- Top plate of a small diaphragm pump's head; it carries both gas ports and closes over two valves.
- Datum: centre of its underside, z up.
- Ports: female G 1/8 at x ±10, studs up to 8 mm; a 9.5 × 1.2 mm ring seals under a 13.5 mm flange.
- Plate below, meeting hard at z 0: pegs 2.5 mm high, 2.4 mm thick at (−6, −14) and 3.2 mm at (6, 14).
- Valves, on the ports' axes: 11.5 mm rubber discs, half in each plate. Rim 1.5 mm thick, to be squeezed to 1.2; centre 6 × 0.9 mm. The inlet's (x +10) shuts upward, the outlet's opens upward.
- Crankcase: M3 threads at x, y ±17.5.
- Loose cover to hold down: top at z 3, opening 41.6 mm square.
- Gas at 2.4 bar lifts the head with 339 N.
- Water and ethanol vapour, 5 to 40 °C.
- 5,000 a year.

Valve seats need heights that stay true in damp gas. PPS with 40% glass takes up hardly any water and is stiff, and it can be moulded with both threads on unscrewing cores.

- **Ports:** 9 mm deep, 1 mm more than the longest stud. A recess 0.95 mm deep squeezes the ring by 21%.
- **Valve rooms:** 0.6 mm deep, half of the rim's 1.2 mm. The inlet's seat, a 5 mm land round a 3 mm hole, stands 0.45 mm above the joint, where the valve's centre lies flat. The outlet's pocket is 1.3 mm deep and lets the centre rise 0.85 mm.
- **Peg holes:** two sizes, so the plate cannot be turned round and swap inlet and outlet.
- **Shoulder:** the body widens from 41 to 43 mm at z 3 and traps the cover by 0.7 mm all round.
- **Screws:** each carries 339 / 4 = 85 N from the gas, through a solid boss.
- **Coring:** pockets from below leave a 2.5 mm top and 1.6 mm ribs; a solid block would sink and warp.

CAD program (build123d, mm):

```python
"""Head plate."""

from math import radians, tan
from build123d import *

DRAFT = 1
SNUG = 0.1
M3_CLEAR = 3.4
SPRING_WASHER = (3.1, 5.6, 1)
HEAD_W = 43
SHOULDER = 110.5
HEAD_TOP = 119
DECK = 102
JOINT = 107.5
PLATE_W = 41
HEAD_PEGS = {(-6, -14): 2.4, (6, 14): 3.2}
RIBS, RIB_PITCH, RIB_W, RIB_H, RIB_NOTCH = 9, 4.9, 2.6, 1, (18, 16)
BOLT_PITCH, BOLT_SINK = 35, 2
BARB_PITCH = 20
G18_D = 9.73
PORT_DEPTH = 9
GLAND = (12.6, 0.95)
FLANGE_D = 13.5
VALVE_D = 11.5
VALVE_GAP = 1.2
FLAP_D = 6
FLAP_T = 0.9
SEAT_HOLE, POCKET, POCKET_HOLE, POCKET_PITCH, LAND_D = 3, (7.4, 1.3), 2.4, 4.8, 15
CORING, CORING_RIB, CORING_PITCH = (38.4, 37), 1.6, 12
UP = (Align.CENTER, Align.CENTER, Align.MIN)
DOWN = (Align.CENTER, Align.CENTER, Align.MAX)
BOLTS = GridLocations(BOLT_PITCH, BOLT_PITCH, 2, 2).local_locations
BARBS = GridLocations(BARB_PITCH, 0, 2, 1).local_locations  # outlet on the left, inlet on the right


def downward(z):
    """A sketch plane at height z that looks down; y stays, x is mirrored."""
    return Plane((0, 0, z), (-1, 0, 0), (0, 0, -1))


def valve_room(seat):
    """Half of a valve's room, from the plates' joint at z = 0 upward: a seat round one hole, or a pocket with two."""
    with BuildPart() as room:
        Cylinder(VALVE_D / 2 + 0.25, VALVE_GAP / 2, align=UP)
        if seat:
            with Locations((0, 0, FLAP_T / 2)):  # the flap lies flat on it
                Cylinder(FLAP_D / 2 - 0.5, 1, align=UP, mode=Mode.SUBTRACT)
            Cylinder(SEAT_HOLE / 2, JOINT - DECK, align=UP)
        else:
            Cylinder(POCKET[0] / 2, POCKET[1], align=UP)
            with GridLocations(POCKET_PITCH, 0, 2, 1):
                Cylinder(POCKET_HOLE / 2, JOINT - DECK, align=UP)
    return room.part


def coring(depth):
    """Pockets between the ribs of both head plates, clear of valve lands, screw bosses and pegs."""
    lean = depth * tan(radians(DRAFT))
    with BuildPart() as pockets:
        with BuildSketch():
            Rectangle(*CORING)
            with GridLocations(CORING_PITCH, 0, 2, 1):
                Rectangle(CORING_RIB, PLATE_W, mode=Mode.SUBTRACT)
        extrude(amount=depth, taper=DRAFT)
        for places, r in ((BARBS, LAND_D / 2), (BOLTS, 4), (list(HEAD_PEGS), 3)):
            with Locations(places):
                Cone(r, r + lean, depth, align=UP, mode=Mode.SUBTRACT)
    return pockets.part


step, face = SHOULDER - JOINT, HEAD_TOP - JOINT
with BuildSketch(Plane.XY.offset(face)) as ribs:
    with GridLocations(RIB_PITCH, 0, RIBS, 1):
        Rectangle(RIB_W, HEAD_W - 1)
    with GridLocations(HEAD_W, HEAD_W, 2, 2):
        Rectangle(*RIB_NOTCH, mode=Mode.SUBTRACT)
with BuildPart() as plate:
    with BuildSketch(Plane.XY.offset(step)):
        RectangleRounded(HEAD_W, HEAD_W, 0.6)
    extrude(amount=face - step, taper=DRAFT)
    with BuildSketch(downward(step)):  # the step that the cover is trapped under
        RectangleRounded(PLATE_W, PLATE_W, 2)
    extrude(amount=step, taper=DRAFT)
    extrude(ribs.sketch, amount=RIB_H, taper=15)
    add(coring(face - 2.5), mode=Mode.SUBTRACT)
    with Locations(Pos(Z=face + RIB_H)), Locations(BARBS):
        Cylinder(FLANGE_D / 2 + 0.7, RIB_H, align=DOWN)
        CounterBoreHole(G18_D / 2, GLAND[0] / 2, GLAND[1], PORT_DEPTH)
    with Locations(Pos(Z=face)), Locations(BOLTS):
        CounterBoreHole(M3_CLEAR / 2, 3, BOLT_SINK + SPRING_WASHER[2])
    for place, d in HEAD_PEGS.items():
        with Locations(place):
            Cone(d / 2 + SNUG, d / 2, face - 3, align=UP, mode=Mode.SUBTRACT)
    add([BARBS[0] * valve_room(False), BARBS[1] * valve_room(True)], mode=Mode.SUBTRACT)

result = plate.part
```
